Two fingers of a robot gripper turn side by side; one is on a servo, the other runs free. This piece holds the servo in its hood and carries the free finger. Datum: the servo's output axis, and the underside of its ears, measured forward.

- Servo: case 22.8 × 12.2, its middle 5.3 to the right of the output. Ears 2.5 thick, 2 mm tapping screws 27.8 apart. Case ends at 6.8, its boss at 10.8, its output at 13.8. The lead leaves the case's end and must fold away underneath.
- Hood: 26.4 wide, centred on the case, open below and in front. Its bottom edge is 7 below the axis. Its posts behind the ears take the screws.
- Servo's finger: held on the output by a horn, whose hub is 7 across and starts at 11.1. The horn's arm and the finger turn from 13.1 forward.
- Free finger: axis 10 to the right of the output, bore 4.6, between 14.6 and 22.2 forward. Both fingers swing past 120°.

With the servo stalled, the fingers' gears push the free one sideways with 16 N, about 3 mm from its back face. Make 100 a year.

A block 27.4 wide covers the hood's open front, with a pocket for the servo's case and bosses. Behind it a floor 2.4 thick closes the hood from below, and a thin cheek laps one of its sides. Two tabs, 5 thick, lie on the ears, so the two tapping screws clamp cradle, servo and hood at once. A shallow rebate in the floor takes the folded lead.

The free finger runs on a stud that is part of the block. A 7 mm shoulder sets the finger 0.2 clear, then a 4.4 journal 8 long gives the bore 0.2 of play. A 1.6 hole in its end takes the retaining screw. With 16 N at about 3.2 mm and the jaw's own push, the stud bends at about 7 MPa, low for nylon, so no steel pin is needed.

Beside each screw head a window opens into the servo's pocket; otherwise a skin too thin to sinter soundly would remain. Pockets, windows and stud face different ways, which suits sintered PA12.

The model, in OpenSCAD:

```openscad
/*
Gripper cradle. Forward is -x, right is +y and up is +z.

The origin lies off the part: the servo's output axis is at y = 33.4, z = -134, and the underside of its ears at x = -0.2.
*/

$fn = 96;
eps = 0.01;

EDGE_BREAK = 0.3;
PRINT_GAP = 0.2;
SG90_DOWN = 15.9;
SG90_UP = 6.8;
SG90_BOSS = 4;
SERVO_L = 22.8;
SERVO_W = 12.2;
EAR_T = 2.5;
EAR_PITCH = 27.8;
OUTPUT_X = 5.3;
SERVO_BOSS_D = 11.6;
GEAR_BOSS_D = 5.6;
GEAR_BOSS_X = 6.6;
SPLINE_D = 4.8;
SERVO_LEAD_Z = 4;
// for the gripper servo's lead, folded under its case
LEAD_WAY_W = 3.6;
LEAD_WAY_H = 1.5;
TAPPING_PILOT = 1.6;
M2_CLEAR = 2.3;
HOOD_LEFT = -4.5;
HOOD_W = 26.4;
HOOD_TOP = -121;
HOOD_H = 20;
// the gripper servo's output, and the underside of its ears
PIVOT_Y = 33.4;
PIVOT_Z = -134;
EARS_X = -0.2;
GRIP_Y = PIVOT_Y + OUTPUT_X;  // middle of hood and cradle
CRADLE_LEFT = -12.6;
CRADLE_W = 27.4;
CRADLE_TOP = -125;
CRADLE_FLOOR = 2.4;
CHEEK_FROM = 5.5;
CHEEK_TO = 13.5;
CHEEK_T = 1.2;
CHEEK_TOP = -125.7;
TAB_T = 5;
TAB_D = 4.8;
HEAD_ROOM_W = TAB_D + 2;  // round an ear screw's head
FINGER_X = -14.8;
FINGER_W = 7.6;
FINGER_PITCH = 10;  // between the pivots
STUD_D = 4.4;
STUD_SHOULDER_D = 7;
ARM_HUB_D = 7;

POCKET_L = SERVO_L + 2 * PRINT_GAP;
POCKET_W = SERVO_W + 2 * PRINT_GAP;
HOOD_BOTTOM = HOOD_TOP - HOOD_H;
POCKET_TOP = PIVOT_Z + POCKET_W / 2;
LEAD_WAY_X = EARS_X + SG90_DOWN - SERVO_LEAD_Z - LEAD_WAY_W / 2;
LEAD_WAY_TOP = PIVOT_Z - SERVO_W / 2;
STUD_END = FINGER_X - FINGER_W - PRINT_GAP;

front = GRIP_Y - CRADLE_W / 2;
back = GRIP_Y + CRADLE_W / 2;
ear_top = EARS_X - EAR_T;
case_top = EARS_X - SG90_UP - PRINT_GAP;
floor_z = HOOD_BOTTOM - CRADLE_FLOOR;
cheek = GRIP_Y - HOOD_W / 2 - PRINT_GAP;

module block(x0, x1, y0, y1, z0, z1) {
    translate([x0, y0, z0])
        cube([x1 - x0, y1 - y0, z1 - z0]);
}

// A place whose z points to -x and whose x points to +y.
module along_x(x, y, z) {
    translate([x, y, z])
        rotate([0, -90, 0])
            rotate([0, 0, 90])
                children();
}

module floor_plate() {
    translate([0, 0, HOOD_BOTTOM])
        mirror([0, 0, 1])
            linear_extrude(CRADLE_FLOOR)
                polygon([
                    [ear_top - eps, front],
                    [CHEEK_FROM - 3, front],
                    [CHEEK_FROM - 2, cheek - CHEEK_T],
                    [(CHEEK_FROM + CHEEK_TO) / 2, cheek - CHEEK_T],
                    [CHEEK_TO, cheek + CHEEK_T],
                    [CHEEK_TO, back],
                    [ear_top - eps, back]
                ]);
}

module tab(way) {
    y = GRIP_Y + way * EAR_PITCH / 2;
    along_x(ear_top, y - way * 0.5, PIVOT_Z)
        linear_extrude(TAB_T)
            offset(r = 1)
                square([TAB_D + 0.6 - 2, TAB_D - 2], center = true);
}

module head_room(way) {
    y = GRIP_Y + way * EAR_PITCH / 2;
    along_x(ear_top - TAB_T, y, PIVOT_Z) {
        translate([-HEAD_ROOM_W / 2, -TAB_D / 2, 0])
            cube([HEAD_ROOM_W, TAB_D, TAB_T]);
        translate([0, 0, -TAB_T - eps])
            cylinder(d = M2_CLEAR, h = TAB_T + 2 * eps);
    }
    // a window opens the head room into the case's pocket and leaves no skin between them
    side_a = y - way * HEAD_ROOM_W / 2;
    side_b = GRIP_Y + way * POCKET_L / 2;
    block(ear_top - TAB_T - eps, case_top + eps,
          min(side_a, side_b), max(side_a, side_b),
          PIVOT_Z - TAB_D / 2, PIVOT_Z + TAB_D / 2);
}

module stud() {
    shoulder = CRADLE_LEFT - FINGER_X - PRINT_GAP;
    end = CRADLE_LEFT - STUD_END;
    along_x(CRADLE_LEFT, PIVOT_Y + FINGER_PITCH, PIVOT_Z)
        difference() {
            rotate_extrude()
                polygon([
                    [0, -eps],
                    [STUD_SHOULDER_D / 2, -eps],
                    [STUD_SHOULDER_D / 2, shoulder],
                    [STUD_D / 2, shoulder],
                    [STUD_D / 2, end - EDGE_BREAK],
                    [STUD_D / 2 - EDGE_BREAK, end],
                    [0, end]
                ]);
            translate([0, 0, shoulder])
                cylinder(d = TAPPING_PILOT, h = end - shoulder + eps);
        }
}

difference() {
    union() {
        block(CRADLE_LEFT, ear_top, front, back, floor_z, CRADLE_TOP);
        floor_plate();
        block(CHEEK_FROM, CHEEK_TO, cheek - CHEEK_T, cheek, HOOD_BOTTOM, CHEEK_TOP);
        block(ear_top - eps, CHEEK_TO,
              GRIP_Y - POCKET_L / 2 + PRINT_GAP, GRIP_Y + POCKET_L / 2 - PRINT_GAP,
              HOOD_BOTTOM - eps, PIVOT_Z - POCKET_W / 2);
        for (way = [-1, 1])
            tab(way);
    }

    block(HOOD_LEFT - PRINT_GAP, ear_top + eps, front - eps, back + eps,
          POCKET_TOP - PRINT_GAP, CRADLE_TOP + eps);

    // head room for the ear screws
    for (way = [-1, 1])
        head_room(way);

    // rebate for the servo's lead, pockets for its case and bosses
    block(LEAD_WAY_X, CHEEK_TO + eps, cheek, back + eps,
          LEAD_WAY_TOP - LEAD_WAY_H, LEAD_WAY_TOP);
    block(case_top, ear_top + eps,
          GRIP_Y - POCKET_L / 2, GRIP_Y + POCKET_L / 2,
          PIVOT_Z - POCKET_W / 2, CRADLE_TOP + eps);
    block(case_top - 1.6, case_top + eps,
          PIVOT_Y - SPLINE_D / 2 - PRINT_GAP, PIVOT_Y + SPLINE_D / 2 + PRINT_GAP,
          PIVOT_Z, CRADLE_TOP + eps);
    along_x(case_top, PIVOT_Y, PIVOT_Z) {
        translate([0, 0, -eps])
            linear_extrude(SG90_BOSS + eps) {
                circle(d = SERVO_BOSS_D + 2 * PRINT_GAP);
                translate([GEAR_BOSS_X, 0])
                    circle(d = GEAR_BOSS_D + 2 * PRINT_GAP);
            }
        translate([0, 0, -eps])
            cylinder(r = ARM_HUB_D / 2 + 2 * PRINT_GAP, h = -CRADLE_LEFT + eps);
    }
}

// the idler's stud
stud();
```
